Two facing fingers on a parallel gripper must hold and centre round bars of 10 to 28 mm. Each is screwed onto a jaw 14 mm wide, with M4 threads 12 and 21 mm behind the jaw's inner face. Those faces close to 10 mm apart and open to 50 mm. The bar's axis has to lie 32 mm above the jaw, and the rack leaves 26 mm of room beyond it. Rubber pads, 9.5 x 12.7 mm and 2 mm thick, are to be bonded on where the bar touches. The grip is 140 N. Bars are oily, and all fingers must put the bar on the same line without adjustment. Two grippers make it 200 fingers a year.

The whole shape lies in one plane, so the finger is laser cut from 12.7 mm aluminium 6061-T6, as wide as the pads. Only the two 4.5 mm screw holes are drilled.

A 120° vee at 32 mm centres the bar. Two pads line it, and the finger stands 4.5 mm forward of the jaw's face. Fully closed, the fingers are 1 mm apart and the padded vees close on 9.5 mm, so a 10 mm bar is still held.

A heel reaches 4 mm down over the jaw's inner face. It sets the vee's place, which screws in clearance holes could not.

The foot is 6 mm thick, and the upright 12 mm. At the foot, 140 N x 26 mm bend the upright to about 12 MPa. The foot itself bears the most: at the first screw hole its 8.2 x 6 mm take 140 N x 34 mm, from the bar's axis to the middle of the heel, which gives about 97 MPa. The alloy yields at 240 MPa. Behind the vee's root 4.8 mm remain, where the outer pad's 81 N gives about 18 MPa with the thickest bar. The tip ends 14 mm beyond the bar's axis, well inside the rack's room.

The part in CadQuery (millimetres):

```python
"""Finger."""

import math
import cadquery as cq

PLATE_13 = 12.7
CLEAR = {3: 3.4, 4: 4.5, 5: 5.5, 6: 6.6, 8: 9, 10: 10.5}
FINGER_HEIGHT = 46
FINGER_BOLTS = (13, 22)
PAD, VEE_ROOT, VEE_SLOPE = (9.5, 2), 1.5, 30  # a pad's length and thickness, and the 120 degree vee that two of them make
PAD_ROOT = VEE_ROOT + PAD[1] / math.cos(math.radians(VEE_SLOPE))
VEE = 32
JAW_FACE = 1


def corner(x, y):
    """Selects the upright edge at a corner of the outline."""
    return cq.selectors.NearestToPointSelector((x, y, PLATE_13 / 2))


def make_finger():
    """The padded vee centres bars of 10 to 28 mm; the heel lies against the jaw's face, and sets the vee's place.
    x = 0 is 1 mm in front of that face, and y = 0 is the top of the jaw."""
    mouth = (PAD_ROOT + 3.5) / math.tan(math.radians(VEE_SLOPE))
    return (
        cq.Workplane("XY")
        .polyline([(JAW_FACE, 0), (27, 0), (27, 6), (8.5, 6), (8.5, FINGER_HEIGHT), (-3.5, FINGER_HEIGHT),
                   (-3.5, VEE + mouth), (PAD_ROOT, VEE), (-3.5, VEE - mouth), (-3.5, -4), (JAW_FACE, -4)])
        .close()
        .extrude(PLATE_13)
        .edges("|Z").edges(corner(8.5, FINGER_HEIGHT)).chamfer(2)
        .edges("|Z").edges(corner(PAD_ROOT, VEE)).fillet(1)
        .edges("|Z").edges(corner(-3.5, -4)).chamfer(1)
        .copyWorkplane(cq.Workplane("XZ", origin=(0, 0, PLATE_13 / 2)))
        .pushPoints([(x, 0) for x in FINGER_BOLTS])
        .hole(CLEAR[4], 6)
    )


result = make_finger()
```
